This piece caps the front end of a roller's pin, outside the sheet steel housing of a welding boom, and stops the pin being drawn inward.
- The pin is 17 mm in diameter and stands 12 mm out of the wall. It has a level 5.2 mm cross hole, 6 mm from the wall, for an M5 × 35 bolt and nut.
- A bolt at the pin's far end pulls it inward with about 4 kN, and this piece must pass that pull to the wall.
- At some places the wall has a slot instead of a round hole, 20.3 mm wide and 23.3 mm high. The pin may sit 1.5 mm above or below its middle, and the slot must stay covered.
- There a jack screw also presses down on the piece, 6 mm from the wall, with 0.6 kN.
- Spatter and dust.
- 400 a year.

The slot sets the diameter. With the pin 1.5 mm off centre, the slot's far end is 11.65 + 1.5 = 13.15 mm away, so a 28 mm collar still covers it. The pull goes from the pin into the cross bolt, and from there into the collar's walls, 5.45 mm thick on each side. That is 4,000/(2 × 5.45 × 5) = 73 MPa of bearing pressure, which free-cutting steel takes easily. To be sure the bolt carries the pull and the collar seats on the wall, the bore is 12.5 mm deep for 12 mm of pin. Its end is closed by 2.5 mm of steel, which keeps dirt off the pin. The 17.1 mm bore slips on by hand. The M5 × 35 bolt spans 28 mm and leaves enough thread for its nut. Turned and bored on the bar and then cross drilled, the collar is quick to make.

The model, in FreeCAD:

```python
"""Pin collar. Z = 0 lies on the wall's outer face, and Z points outward along the pin."""

import math

import FreeCAD as App
import Part
from FreeCAD import Vector

ROLLER_BEARING = (17, 35, 10)
LEAD_IN = 0.5
COLLAR_D = 28
COLLAR_L = 12


def chamfered(section):
    """Corners (diameter, z) of a turned section; a third number chamfers that corner."""
    corners = []
    for k, (d, z, *size) in enumerate(section):
        for other in (section[k - 1], section[(k + 1) % len(section)]) if size else ():
            share = size[0] / math.hypot((other[0] - d) / 2, other[1] - z)
            corners.append((d + (other[0] - d) * share, z + (other[1] - z) * share))
        if not size:
            corners.append((d, z))
    return corners


def half_section(section):
    points = [Vector(d / 2, 0, z) for d, z in chamfered(section)]
    return Part.Face(Part.makePolygon(points + points[:1]))


CROSS_HOLE = 5.2
COLLAR_CAP, COLLAR_BORE = 3, ROLLER_BEARING[0] + 0.1
COLLAR_SECTION = [
    (COLLAR_D, 0, LEAD_IN),
    (COLLAR_D, COLLAR_L + COLLAR_CAP, 1),
    (0, COLLAR_L + COLLAR_CAP),
    (0, COLLAR_L + 0.5),
    (COLLAR_BORE, COLLAR_L + 0.5),
    (COLLAR_BORE, 0, LEAD_IN),
]

collar = half_section(COLLAR_SECTION).revolve(Vector(0, 0, 0), Vector(0, 0, 1), 360)
hole = Part.makeCylinder(CROSS_HOLE / 2, 2 * COLLAR_D, Vector(-COLLAR_D, 0, COLLAR_L / 2), Vector(1, 0, 0))

result = collar.cut(hole)
Part.show(result)
```
